We need 180 of these a year, three per instrument. Each holds the bearings of a small lead screw and joins its motor to the machine.

Datum: the screw's axis, with z 0 at the face that meets the machine and z pointing toward the nut. The machine's wall is 6 thick, with a 26.1 hole and four M3 threads on a 27 square. Two F635 bearings (19 × 6, flange 22 × 1.5) carry the screw; their flanges seat at z 25.5 and z 16, facing away from each other. A 16 mm coupling turns from z −9 to 11, with set screws at z −5.5 and 7.5. The motor's flange is 42 square and meets the housing at z −16. Its 22.45 spigot reaches z −9.5 and has dimples for M3 set screws at z −11.8, on two sides at 90°.

Thrust is up to 500 N either way. The motor must come off while the bearings stay.

Both bearing seats must share one axis, so I bore them as a single 18.99 hole through a nose of 26 mm diameter. 6061-T6 is strong enough: 500 N on the flange's narrow ring is about 6 MPa.

Behind the seats the bore opens to 22.5. The inner bearing's 22 mm flange passes down it to its shoulder at z 16, and the same bore centres the motor's spigot. Where the bore is widest, the nose keeps a wall of 1.75.

The body is a 42 mm square, like the motor's flange. Its four screws are sunk 5 from the motor side and hold the housing by itself, so taking the motor off disturbs nothing. Two M3 threads meet the spigot's dimples. Two 3.5 holes, one in the body and one in the nose, let a key reach the coupling's screws. Shallow grooves run round the body, and the cross threads lie between them with 0.7 to spare. Milled, then anodised with the 18.99 bore masked: a film 0.01 thick would close it by about 0.01 and double the bearings' press.

CAD program (CadQuery, mm):

```python
"""Drive housing."""

import cadquery as cq

LEAD_IN = 0.4
TIGHT = 0.02  # the bearings' bore is half of this under their outer rings
M3_CLEARANCE, M3_HEAD = 3.4, 6.5
MOTOR_W = 42
HOUSING_GROOVES = (-16, -9)
HOUSING_GROOVE = (2, 1.5)
HOUSING_R = 5
NOSE_D, NOSE_L, HOUSING_FLOOR = 26, 25.5, 16
HOUSING_HOLES, HOUSING_SUNK = [(i * 13.5, j * 13.5) for i in (-1, 1) for j in (-1, 1)], 5  # the housing has screws of its own
SEAM_Z = HOUSING_GROOVES[0]
SPIGOT_SCREW_Z = -11.8
COUPLING_SCREWS = (-5.5, 7.5)
BEARING_D = 19
BEARING_FLANGE = 22
HOUSING_BORE = BEARING_FLANGE + 0.5  # the inner bearing's flange passes down it, and it takes the motor flange's spigot


def block(size, z0, z1, r):
    """A square block about the z axis with rounded corners."""
    return (
        cq.Workplane("XY", origin=(0, 0, z0))
        .rect(size, size)
        .extrude(z1 - z0)
        .edges("|Z")
        .fillet(r)
    )


half = MOTOR_W / 2
width, depth = HOUSING_GROOVE

housing = block(MOTOR_W, SEAM_Z, 0, HOUSING_R)
core = block(MOTOR_W - 2 * depth, SEAM_Z, 0, HOUSING_R - depth)
for z in HOUSING_GROOVES:
    groove = (
        cq.Workplane("XY", origin=(0, 0, z))
        .rect(MOTOR_W + 2, MOTOR_W + 2)
        .extrude(width)
        .cut(core)
    )
    housing = housing.cut(groove)

nose = (
    cq.Workplane("XY")
    .circle(NOSE_D / 2)
    .extrude(NOSE_L)
    .faces(">Z")
    .edges()
    .chamfer(LEAD_IN)
)
housing = housing.union(nose)

housing = (
    housing.faces("<Z")
    .workplane(origin=(0, 0, SEAM_Z))
    .hole(HOUSING_BORE, HOUSING_FLOOR - SEAM_Z)
    .faces("<Z")
    .edges(cq.selectors.RadiusNthSelector(-1))
    .chamfer(LEAD_IN)
)
housing = (
    housing.faces(">Z")
    .workplane(origin=(0, 0, NOSE_L))
    .hole(BEARING_D - TIGHT / 2, NOSE_L - HOUSING_FLOOR)
    .faces(">Z")
    .edges(cq.selectors.RadiusNthSelector(0))
    .chamfer(0.3)
)
housing = (
    housing.faces("<Z")
    .workplane(origin=(0, 0, SEAM_Z))
    .pushPoints(HOUSING_HOLES)
    .cboreHole(M3_CLEARANCE, M3_HEAD, HOUSING_SUNK, -SEAM_Z)
)

# the coupling's set screws go in here
coupling_holes = (
    cq.Workplane("YZ")
    .pushPoints([(0, z) for z in COUPLING_SCREWS])
    .circle(3.5 / 2)
    .extrude(half)
)
housing = housing.cut(coupling_holes)

spigot_x = cq.Workplane("YZ").center(0, SPIGOT_SCREW_Z).circle(3 / 2).extrude(half)
spigot_y = cq.Workplane("XZ").center(0, SPIGOT_SCREW_Z).circle(3 / 2).extrude(-half)
housing = housing.cut(spigot_x).cut(spigot_y)

result = housing
```
